The moving outer carriage of a rodless air cylinder encloses a row of magnets and bearings and carries the customer's plate. The datum is the centre of its bore.

- Row inside: 24.3 mm across, 46 mm long, centred along the carriage and loaded from the ends. Its parts must stay concentric with little play.
- Retaining rings at both ends of the row: 1.2 mm thick, standard internal type for a 25 mm bore, groove diameter 26.2 mm.
- Plate: four M4 screws with 6 mm of thread, 35 mm apart along and 19 mm across, centred on the carriage.
- Room: 40 x 40 mm across, 62 mm long.
- Loads: 137 N along the axis either way, and 1 kg on the plate.
- Production: 20,000 a year, for indoor machines.

A hollow extrusion in 6063-T6 supplies the 35 mm square outline with R3 edges, and most of the hole, in one stock length. Sawing, boring, grooving and tapping finish it, followed by hard anodising.

The bore is 24.4 mm, 0.1 mm over the row, to keep the magnets centred. Its mouths open to 25 mm, the size for which the retaining rings are made. The grooves' outer walls stand 24.2 mm from the middle: half the row plus one ring. Each wall offers about 48 mm², so 137 N means 3 MPa. Another 4.3 mm of metal beyond each groove brings the length to 57 mm.

The load face lies 17.5 mm from the axis. The M4 holes are drilled 7.1 mm deep beside the crown of the bore, and about 0.8 mm of metal remains between their inner edges and the bore. A much lower face would let them break through.

CAD program (build123d, mm):

```python
"""Slider body. The load face looks to +y."""

from build123d import *

LEAD_IN = 0.3
MAGNETS = 4  # in the row
MAGNET_T, YOKE_T = 3.5, 2
STACK_PITCH = MAGNET_T + YOKE_T
STACK_L = MAGNETS * STACK_PITCH + YOKE_T
SLIDER_W, SLIDER_L, SLIDER_R = 35, 57, 3
SLIDER_BORE, SLIDER_MOUTH = 24.4, 25
CLIP_GROOVE_D, CLIP_GROOVE_W = 26.2, 1.35  # groove for a 25 mm internal ring (JIS B 2804)
LOAD_D, LOAD_PITCH, LOAD_DEPTH, LOAD_DRILL_DEPTH = 4, 0.7, 6, 7.1
LOAD_ALONG, LOAD_ACROSS = 35, 19
OUTER_RING_L = 9
SPACER_T = 2  # the middle grade; the second spacer is picked to fill the row, which has no end play
CLIP_T = 1.2
SPACER_Z = STACK_L / 2 + OUTER_RING_L
CLIP_Z = SPACER_Z + SPACER_T
CLIP_GROOVE_Z = CLIP_Z + CLIP_T  # the groove's outer wall, which takes the thrust


def half_section(*points):
    """The sketch of a round piece: (radius, z) points in the XZ plane."""
    with BuildSketch(Plane.XZ) as section:
        with BuildLine():
            Polyline(*points, close=True)
        make_face()
    return section.sketch


def both_ends(points):
    """The points of one end, followed by their mirror image at the other."""
    return [*points, *((r, -z) for r, z in reversed(points))]


end = SLIDER_L / 2
with BuildPart() as body:
    with BuildSketch():
        RectangleRounded(SLIDER_W, SLIDER_W, SLIDER_R)
    extrude(amount=end, both=True)
    # bore, ring grooves and mouths
    groove_start = CLIP_GROOVE_Z - CLIP_GROOVE_W
    revolve(half_section(*both_ends([
        (0, end), (SLIDER_MOUTH / 2 + LEAD_IN, end), (SLIDER_MOUTH / 2, end - LEAD_IN), (SLIDER_MOUTH / 2, CLIP_GROOVE_Z),
        (CLIP_GROOVE_D / 2, CLIP_GROOVE_Z), (CLIP_GROOVE_D / 2, groove_start),
        (SLIDER_BORE / 2 + LEAD_IN, groove_start), (SLIDER_BORE / 2, groove_start - LEAD_IN)])), Axis.Z, mode=Mode.SUBTRACT)
    # load holes
    with Locations(Plane((0, SLIDER_W / 2, 0), x_dir=(0, 0, 1), z_dir=(0, 1, 0))):
        with GridLocations(LOAD_ALONG, LOAD_ACROSS, 2, 2):
            CounterSinkHole(LOAD_D / 2, LOAD_D / 2 + LEAD_IN, depth=LOAD_DEPTH, counter_sink_angle=90)
            Hole((LOAD_D - LOAD_PITCH) / 2, depth=LOAD_DRILL_DEPTH)

result = body.part
```
